After winding, each slot of a 600 V motor's stator has to be closed towards the rotor, so that no wire comes out and none can reach the steel beside the slot's mouth.

Neighbours, by radius from the shaft axis:
- slot mouth 2.6 mm wide, up to radius 57; full slot width of 5.1 mm from radius 58, growing outward by 0.17 mm per mm;
- a liner 0.25 mm thick on both flanks, starting at radius 58.05, with 0.05 mm of play behind it;
- copper wires directly outside the closure;
- core 76 mm long, with liners standing out 3 mm at each end.

The winding may reach 125 °C and is resin-dipped later. Quantity: 180,000 a year, 36 to a motor.

A flat strip would close the mouth but leave a short path round its edges from wire to steel. I therefore make the wedge a U-shaped cap. Its back bridges the mouth at radius 58.05, and its legs run 4 mm outward along the inside of the liner. The path from the wires to the steel at the mouth then runs round those legs.

The material is PET film faced with aramid paper, for the heat and for a good bond with the resin. At 0.35 mm it is stiff enough to be pushed in lengthwise, and it spans only 4.5 mm between the liner's flanks. It is die-cut and folded hot.

The length is 82 mm, the same as the liner, so the cap protects the wires to the very end of the lined slot.

The part in OpenSCAD (millimetres):

```openscad
// Slot wedge. It caps the wires and closes the slot: the way from wire to iron is the length of its legs.

$fn = 96;

sheet = 0.5;
sheets = 152;  // laminations; a stack is made up to its length under the press, within half a sheet
stack_length = sheet * sheets;
slots = 36;
tooth_w = 5;
slot_neck = 58;
slot_pitch = 360 / slots;
liner_t = 0.25;
liner_play = 0.05;
liner_cuff = 3;
wedge_t = 0.35;
cap_leg = 4;  // the wedge is a U cap, whose legs lap the liner
lining = liner_t + liner_play;

// Half the width of a slot between parallel teeth.
function slot_side(x, inset = 0) =
    x * tan(slot_pitch / 2) - (tooth_w / 2 + inset) / cos(slot_pitch / 2);

liner_from = slot_neck + liner_play;
liner_length = stack_length + 2 * liner_cuff;
wedge_at = liner_from;

// The slot's width from one x to another, with rounded corners.
module slot_area(from, to, inset, r) {
    offset(r = r) offset(delta = -r)
        polygon([
            [from, -slot_side(from, inset)],
            [to, -slot_side(to, inset)],
            [to, slot_side(to, inset)],
            [from, slot_side(from, inset)]
        ]);
}

module make_slot_channel(back, tips, inset, t, r) {
    inside = back + t;
    beyond = tips + 2 * r;  // keeps the rounding of the open end clear of the tips
    width = 2 * slot_side(beyond, inset);

    linear_extrude(height = liner_length)
        intersection() {
            difference() {
                slot_area(back, beyond, inset, r);
                slot_area(inside, beyond + 2 * r, inset + t, r - t);
            }
            translate([back - 1, -width])
                square([tips - back + 1, 2 * width]);
        }
}

make_slot_channel(wedge_at, wedge_at + cap_leg, lining, wedge_t, 2 * wedge_t);
```
